Five times a year a robot needs this bulkhead between a rotating 66 mm ring in front and two servos behind, in a body sealed to IP67. From the ring's rear face, the bulkhead starts at 0.55 mm with a 52 mm bush, 2.4 deep, and a 56 x 2.5 O-ring squeezed by a fifth; the servos (20 x 40 mm cases, 13 mm bosses, outputs at x = ±11.6 on the body axis and 10 mm below the case tops) start at 13 mm, with ears at 20.5 mm on M3 holes 10 x 48 apart. Their shafts run in 12 mm bushes, 6 deep, with 330 N each. M4 screws from the ring stack, each in a sleeve whose 5.5 mm spigot enters the bulkhead by 2 mm, and from the rear housing meet it on radius 37 at 90, 202 and 338 degrees, the housing adds a gasket and 3 mm dowels at (−28.5, −3) and (28.5, 3), and a 14 mm cable tube arrives 11.1 above the axis.

The two sides want different outlines, so the block has two steps. Towards the ring it is a round 66 mm nose; at the back a 9.5 mm flange reaches down to 42 mm below the axis, because the servo cases hang there and their lower ears need threads. It is milled from 6061-T6, first from the nose, then from the flange.

A 7.7 mm deep pocket sinks both cases, so the ears lie on the flange's back. The 12 mm bush bores open into 14 mm recesses for the servo bosses, which lets each shaft reach its servo's output.

The three M4 threads run from the seats of the sleeves' spigots through to the back, 16.9 mm: tie screws enter from the front and housing screws from behind, so no second set of lugs is needed. The 14 mm cable hole continues as a slot, 8 mm wide and from 4 to 25 mm above the axis, which leads the cables out between and above the servo ears.

CAD program (build123d, mm):

```python
"""Rear bulkhead.

Seen from the front, X runs to the right and Z up from the body axis; Y runs rearward.
y = 0 is the front face of the stack's first ring; the rear face of its second ring, from which the brief measures, is at y = 22.
"""

import math
from build123d import *

PITCH = {2.5: 0.45, 3: 0.5, 4: 0.7, 5: 0.8, 8: 1, 10: 0.75, 12: 1, 14: 1, 16: 1, 22: 1}
LEAD_IN = 0.3
DOWEL_D = 3
RING_D, RING_T, RING_PITCH = 66, 8, 14
LUG_BLEND = 3
MODULE = 0.8
RING_TEETH = 48
PINION_TEETH = 19
PINION_X = MODULE * (RING_TEETH - PINION_TEETH) / 2
FLANGE_T = 0.5
FLOAT = 0.05
SEAT = FLANGE_T + FLOAT
RING_BUSH_D = 52
O_RING, GROOVE = (56, 2.5), (3.3, 1.45)  # bore and cord; width and depth, for 20 per cent of squeeze, 11 with a thin cord, a deep gland and the ring tipped; the groove's inner wall holds the ring
RECESS = 2.6  # depth of the seat for the ring's bush
TIE_R = 37
TIE_LUG_R = 4.5
SPIGOT_D, SPIGOT_L, SPIGOT_LEAD = 5.5, 2, 0.2  # on both ends of a tie sleeve
REAR_TIES = (90, 202, 338)
SERVO = (20, 40, 36.4)  # standard servo case: wide, long, deep
SERVO_AXIS, SERVO_Y, SERVO_BOSS = 10, 35, (13, 1.6)  # output from the near end; case top behind the first ring
EAR_Y = 7.5
EAR_HOLES = (10, 48)
BUSHES = {"tip": (4, 5.5, 4, 9.5, 0.75), "hub": (10, 12, 7, 18, 1), "elbow": (5, 7, 4, 10, 1),
          "inner": (6, 7, 6, 11, 0.5), "outer": (7, 8, 6, 11.5, 0.5)}  # bore, outside, length, flange, its thickness
NOSE_Y, FLANGE_Y = RING_PITCH + RING_T + SEAT, 33  # a servo bulkhead: its seal face, and where its flange begins
BULKHEAD_Y = SERVO_Y + EAR_Y
SHOULDER = (26, -34.5)
KEEL = (18.5, -42)
KEEL_SCREW = (0, -65)
KEEL_LUG_R = 3.75
BODY_DOWELS = ((-28.5, -3), (28.5, 3))
HARNESS_D = 14
HARNESS_Z = 11.1
CABLE_WAY = (8, 4, 25, 28)  # slot on from there, between and above the servos' ears: wide, from, to, floor
FRONT = (0, -1, 0)
REAR = (0, 1, 0)
SIDES = (-1, 1)


def polar(radius, angle, centre=(0, 0)):
    return centre[0] + radius * math.cos(math.radians(angle)), centre[1] + radius * math.sin(math.radians(angle))


def heading(a, b):
    return math.degrees(math.atan2(b[1] - a[1], b[0] - a[0]))


def four(x, y, centre=(0, 0)):
    return [(centre[0] + i * x, centre[1] + j * y) for j in SIDES for i in SIDES]


def wrap(*circles):
    """The outline drawn taut round circles (x, y, r), anticlockwise; r = 0 is a corner, r < 0 a hollow."""
    runs = []
    for a, b in zip(circles, circles[1:] + circles[:1]):
        normal = heading(a, b) - 90 + math.degrees(math.asin((a[2] - b[2]) / math.dist(a[:2], b[:2])))
        runs.append((polar(a[2], normal, a), polar(b[2], normal, b), polar(1, normal + 90)))
    with BuildSketch() as outline:
        with BuildLine():
            for (start, end, way), following in zip(runs, runs[1:] + runs[:1]):
                Line(start, end)
                if math.dist(end, following[0]) > 1e-6:
                    TangentArc(end, following[0], tangent=way)
        make_face()
    return outline.sketch


def rounded(*corners):
    """A polygon whose corners (x, y, r) are rounded."""
    if sum(a[0] * b[1] - a[1] * b[0] for a, b in zip(corners, corners[1:] + corners[:1])) < 0:
        corners = corners[::-1]
    circles = []
    for a, b, c in zip(corners[-1:] + corners[:-1], corners, corners[1:] + corners[:1]):
        turn = (heading(b, c) - heading(a, b) + 180) % 360 - 180
        radius = math.copysign(b[2], turn) if len(b) > 2 else 0
        circles.append((*polar(radius / math.cos(math.radians(turn / 2)), heading(a, b) + 90 + turn / 2, b), radius))
    return wrap(*circles)


def both(*half):
    """A rounded polygon from its right half."""
    return rounded(*half, *[(-x, *rest) for x, *rest in half[::-1]])


def oblong(x0, x1, y0, y1, r=0):
    return rounded((x0, y0, r), (x1, y0, r), (x1, y1, r), (x0, y1, r))


def discs(d, *centres, bore=0):
    with BuildSketch() as sketch:
        with Locations(*centres or [(0, 0)]):
            Circle(d / 2)
            if bore:
                Circle(bore / 2, mode=Mode.SUBTRACT)
    return sketch.sketch


def merged(*outlines, blend=0, less=()):
    """Outlines joined into one, with its inside corners blended, less some others."""
    with BuildSketch() as sketch:
        for outline in outlines:
            add(outline)
        if blend:
            face, hollows = sketch.face(), []
            for vertex in face.vertices():
                at = Vector(vertex)
                ways = [(edge % end) * (1 - 2 * end) for edge in face.edges() for end in (0, 1) if (edge @ end - at).length < 1e-5]
                if (ways[0] + ways[1]).length > 0.1 and not face.is_inside(at + (ways[0] + ways[1]) * 0.1):
                    hollows.append(vertex)
            fillet(hollows, blend)
        for outline in less:
            add(outline, mode=Mode.SUBTRACT)
    return sketch.sketch


def polygon(points):
    with BuildSketch() as sketch:
        Polygon(*points, align=None)
    return sketch.sketch


def along_y(sketch, y0, y1, mode=Mode.ADD):
    """Extrudes a sketch in (x, z)."""
    extrude(Plane.XZ.offset(-y0) * sketch, y1 - y0, dir=REAR, mode=mode)


def spun(*profile):
    """The solid that a profile of (diameter, z) sweeps about Z."""
    with BuildPart() as solid:
        revolve(Plane.XZ * polygon([(d / 2, z) for d, z in profile]), Axis.Z)
    return solid.part


def holes(places, way, *steps, lead=0, point=False):
    """Holes that go in along a way: steps of (diameter, depth), with a lead-in and a drill's point if asked."""
    profile, top = [(0, 0), (steps[0][0] + 2 * lead, 0)], lead
    for d, depth in steps:
        profile += [(d, top), (d, depth)]
        top = depth
    profile.append((0, top + point * 0.3 * steps[-1][0]))
    tool = spun(*dict.fromkeys(profile))
    add([Plane(place, z_dir=way).location * tool for place in places], mode=Mode.SUBTRACT)


def tapped(places, way, m, grip):
    """Blind tapped holes for screws that go in by grip."""
    holes(places, way, (m, grip + 1.6 * PITCH[m]), (m - PITCH[m], grip + 3.3 * PITCH[m]), point=True)


def reamed(places, way, d, depth):
    holes(places, way, (d, depth), (round(d, 1) - 0.2, depth + 0.6), lead=LEAD_IN, point=True)


def at_y(y, points):
    return [(x, y, z) for x, z in points]


PINIONS = [(side * PINION_X, 0) for side in SIDES]
EAR_PLACES = [hole for x, _ in PINIONS for hole in four(EAR_HOLES[0] / 2, EAR_HOLES[1] / 2, (x, SERVO_AXIS - SERVO[1] / 2))]


def ties(angles):
    return [polar(TIE_R, angle) for angle in angles]


def chest_outline():
    return both((SHOULDER[0], 0), (*SHOULDER, 3), (*KEEL, 3))


def section(angles=(), below=None, keel_lug=False):
    """The round body with lugs for tie screws, and what hangs below it."""
    parts = [discs(RING_D), *[wrap((0, 0, TIE_LUG_R), (*tie, TIE_LUG_R)) for tie in ties(angles)]]
    parts += [below] if below else []
    parts += [wrap((0, KEEL[1], KEEL_LUG_R), (*KEEL_SCREW, KEEL_LUG_R))] if keel_lug else []
    return merged(*parts, blend=LUG_BLEND)


def cable_way():
    width, low, high, _ = CABLE_WAY
    return wrap((0, low + width / 2, width / 2), (0, high - width / 2, width / 2))


def o_ring_groove(y, way):
    along_y(discs(O_RING[0] + 2 * GROOVE[0], bore=O_RING[0]), *sorted((y, y + way[1] * GROOVE[1])), Mode.SUBTRACT)


def ring_seat(y, way, angles):
    """A face beside a ring: the seat of its bush, the groove for its O-ring, and the seats of the tie sleeves' spigots."""
    holes([(0, y, 0)], way, (RING_BUSH_D, RECESS), lead=LEAD_IN)
    o_ring_groove(y, way)
    holes(at_y(y, ties(angles)), way, (SPIGOT_D, SPIGOT_L + 0.5), (SPIGOT_D - 0.2, SPIGOT_L + 1.1), lead=SPIGOT_LEAD)


def servo_bulkhead(angles, flange):
    """A round nose for the rings, and a flange on whose back the ears of two servos lie."""
    along_y(section(angles), NOSE_Y, FLANGE_Y)
    along_y(flange, FLANGE_Y, BULKHEAD_Y)
    ring_seat(NOSE_Y, REAR, angles)
    half = PINION_X + SERVO[0] / 2 + 0.4
    along_y(oblong(-half, half, SERVO_AXIS - SERVO[1] - 0.5, SERVO_AXIS + 0.5, 3), SERVO_Y - 0.2, BULKHEAD_Y, Mode.SUBTRACT)
    holes(at_y(SERVO_Y, PINIONS), FRONT, (SERVO_BOSS[0] + 1, SERVO_BOSS[1] + 0.4))
    holes(at_y(NOSE_Y + RECESS, PINIONS), REAR, (BUSHES["hub"][1], 9), lead=LEAD_IN)
    tapped(at_y(BULKHEAD_Y, EAR_PLACES), FRONT, 3, 5.5)
    reamed(at_y(BULKHEAD_Y, BODY_DOWELS), FRONT, DOWEL_D, 5)


with BuildPart() as bulkhead:
    servo_bulkhead(REAR_TIES, section(REAR_TIES, chest_outline()))
    holes(at_y(NOSE_Y, ties(REAR_TIES)), REAR, (4, BULKHEAD_Y - NOSE_Y))
    holes([(0, NOSE_Y, HARNESS_Z)], REAR, (HARNESS_D, FLANGE_Y - NOSE_Y))
    along_y(cable_way(), CABLE_WAY[3], BULKHEAD_Y, Mode.SUBTRACT)

result = bulkhead.part
```
